An inspection robot's battery must be changed while its hull stays charged to 0.5 bar, so this part forms a sealed well in the lid; 100 are needed a year, without moulds. From the centre of the lid's opening at its top face (x left, y astern), the opening is 129 × 137 mm, an O-ring groove surrounds it from 132 × 140 outward, eight M3 threads lie at (±72, ±40) and (±30, ±76.2), a handle begins at y = -85, and cables pass 30 mm below. The pack measures 123 × 131 × 46 mm and plugs onto a flatted M20 socket at (40, -44); the hatch has room for 4 mm of its height and is held by six M4 thumb screws at (±45, ±75) and (±71, 0), and an M10 valve must let out a failing cell's gas.

The well must be tight against the hull's pressure, so I mill it from one block of 6061 with no seam. Its inside is 124 × 132 mm, which guides the pack within 0.5 mm a side onto the socket. From floor to top it is 42 mm deep, and the pack's last 4 mm stand in the hatch.

Walls and floor are 2 mm. With its edges held, the floor has about 0.32 × 0.05 × 124² / 2² = 62 MPa at 0.5 bar. A 17 mm flange covers the lid's O-ring and carries the hatch's own groove. It is hollowed from inside with a T-slot cutter, down to 3 mm at the outer wall, but stays solid round the threads.

Thumb screws would soon wear aluminium threads, so the six holes are tapped M6 for steel inserts. The M3 heads are sunk under the hatch. The valve goes through the rear wall, which is left 9.5 mm thick for its thread.

CAD program (build123d, mm):

```python
"""Battery box. A sealed well, so that the hull keeps its pressure while the pack is changed. Its walls guide the pack within 0.5 mm."""

from build123d import *

SIDES = (1, -1)  # left, right


def facing(origin, normal, x_dir=None):
    """A place whose z points out of the work, against the screw or tool that comes in."""
    return Plane(origin=origin, x_dir=x_dir, z_dir=normal).location


def sunk(places, depth):
    return [place * Pos(0, 0, -depth) for place in places]


PITCH = {2: 0.4, 2.5: 0.45, 3: 0.5, 4: 0.7, 5: 0.8, 6: 1, 8: 1.25, 10: 1.5, 12: 1, 16: 1.5, 17: 1, 20: 1, 24: 1.5}
CLEARANCE = {2: 2.4, 2.5: 2.9, 3: 3.4, 4: 4.5, 5: 5.5}
CAP_HEAD = {2: 3.8, 2.5: 4.5, 3: 5.5, 4: 7, 5: 8.5}  # ISO 4762
DRILL_POINT = 0.3  # 118 degrees: length of the point over the diameter
GROOVE_W = 2.7
GROOVE_DEPTH = 1.55
PLAY = 0.1  # of spigots and pockets, a side
BAY_D = 32
BOX_FLANGE = (152, 160, 8)
BOX_FLANGE_H = 17
BOX_BODY = (128, 136, 10.5)
BOX_WALL = 2
BOX_DEPTH = 27
BOX_FLOOR = 2
BOX_RELIEF, BOX_RELIEF_Z, BOX_RELIEF_H = (133, 141, 16), 2.5, 11  # lightens the flange from inside
FLANGE_BAYS = {(BOX_RELIEF_Z, BOX_RELIEF_Z + BOX_RELIEF_H): [((0, -61), (16, -61)), *[((57, end * a), (57, end * b)) for end in SIDES for a, b in ((17, 26), (54, 56.5))]]}
HATCH_SEAL = (127, 135, 10)
BOX_SCREWS, BOX_SINK = [Pos(sx * x, sy * y) for x, y in ((72, 40), (30, 76.2)) for sx in SIDES for sy in SIDES], 7
HATCH_SCREWS = [Pos(side * x, y) for side in SIDES for x, y in ((45, -75), (71, 0), (45, 75))]  # captive, turned by hand
HATCH_INSERT_D = 6
HATCH_INSERT_L = 8
BATTERY_SOCKET = Pos(40, -44, BOX_FLOOR - BOX_DEPTH)
BATTERY_SOCKET_D = 20
BATTERY_SOCKET_FLAT = 9.2
BOX_VENT = facing((-14, BOX_FLANGE[1] / 2, BOX_RELIEF_Z + BOX_RELIEF_H / 2), (0, 1, 0), (1, 0, 0))  # its valve lets out the gas of a failing cell


def rounded(width, length, radius, grow=0):
    with BuildSketch() as flat:
        RectangleRounded(width + 2 * grow, length + 2 * grow, radius + grow)
    return flat.sketch


def band(inside, width):
    """A closed strip round a sketch."""
    with BuildSketch() as flat:
        add(inside)
        offset(amount=width)
        add(inside, mode=Mode.SUBTRACT)
    return flat.sketch


def bays(slots):
    with BuildSketch() as flat:
        for ends in slots:
            for side in SIDES:
                start, end = [Vector(side * x, y) for x, y in ends]
                SlotCenterPoint((start + end) / 2, end, BAY_D)
    return flat.sketch


def drilled_depth(size, thread):
    return thread + 2 * PITCH[size]


class Bore(BasePartObject):
    """A stepped hole down from z = 0 through corners (diameter, depth). It also clears what stands up to `above`."""

    def __init__(self, *steps, above=0):
        points = [(0, 0, above), (steps[0][0] / 2, 0, above), *[(d / 2, 0, -depth) for d, depth in steps], (0, 0, -steps[-1][1])]
        section = Face(Wire.make_polygon(list(dict.fromkeys(points))))
        super().__init__(part=Solid.revolve(section, 360, Axis.Z), mode=Mode.SUBTRACT)


class Tapped(Bore):
    """A blind thread with its drilled end."""

    def __init__(self, size, thread, above=0):
        core, depth = size - PITCH[size], drilled_depth(size, thread)
        super().__init__((size, thread), (core, thread), (core, depth), (0, depth + DRILL_POINT * core), above=above)


class Counterbored(Bore):
    def __init__(self, size, seat, depth, above=0):
        super().__init__((CAP_HEAD[size] + 0.5, seat), (CLEARANCE[size], seat), (CLEARANCE[size], depth), above=above)


def battery_socket_plan(play=0):
    """The flat sets the poles to the pack."""
    with BuildSketch() as plan:
        Circle(BATTERY_SOCKET_D / 2 + play)
        with Locations((BATTERY_SOCKET_FLAT + play, 0)):
            Rectangle(5, BATTERY_SOCKET_D, align=(Align.MIN, Align.CENTER), mode=Mode.SUBTRACT)
    return plan.sketch


with BuildPart() as box:
    extrude(rounded(*BOX_FLANGE), amount=BOX_FLANGE_H)
    extrude(rounded(*BOX_BODY), amount=-BOX_DEPTH)
    chamfer(box.edges().group_by(Axis.Z)[0], 1)
    extrude(Pos(0, 0, BOX_FLOOR - BOX_DEPTH) * rounded(*BOX_BODY, -BOX_WALL), amount=BOX_DEPTH + BOX_FLANGE_H, mode=Mode.SUBTRACT)
    extrude(Pos(0, 0, BOX_RELIEF_Z) * rounded(*BOX_RELIEF), amount=BOX_RELIEF_H, mode=Mode.SUBTRACT)
    for (low, high), slots in FLANGE_BAYS.items():
        extrude(Pos(0, 0, low) * bays(slots), amount=high - low, mode=Mode.SUBTRACT)
    extrude(Pos(0, 0, BOX_FLANGE_H) * band(rounded(*HATCH_SEAL), GROOVE_W), amount=-GROOVE_DEPTH, mode=Mode.SUBTRACT)
    with Locations(*sunk(BOX_SCREWS, -BOX_FLANGE_H)):
        Counterbored(3, BOX_SINK, BOX_FLANGE_H)
    with Locations(*sunk(HATCH_SCREWS, -BOX_FLANGE_H)):
        Tapped(HATCH_INSERT_D, HATCH_INSERT_L + 1)
    with Locations(BOX_VENT):
        Bore((10, (BOX_FLANGE[1] - BOX_RELIEF[1]) / 2))  # M10
    extrude(BATTERY_SOCKET * battery_socket_plan(PLAY), amount=-BOX_FLOOR, mode=Mode.SUBTRACT)

result = box.part
```
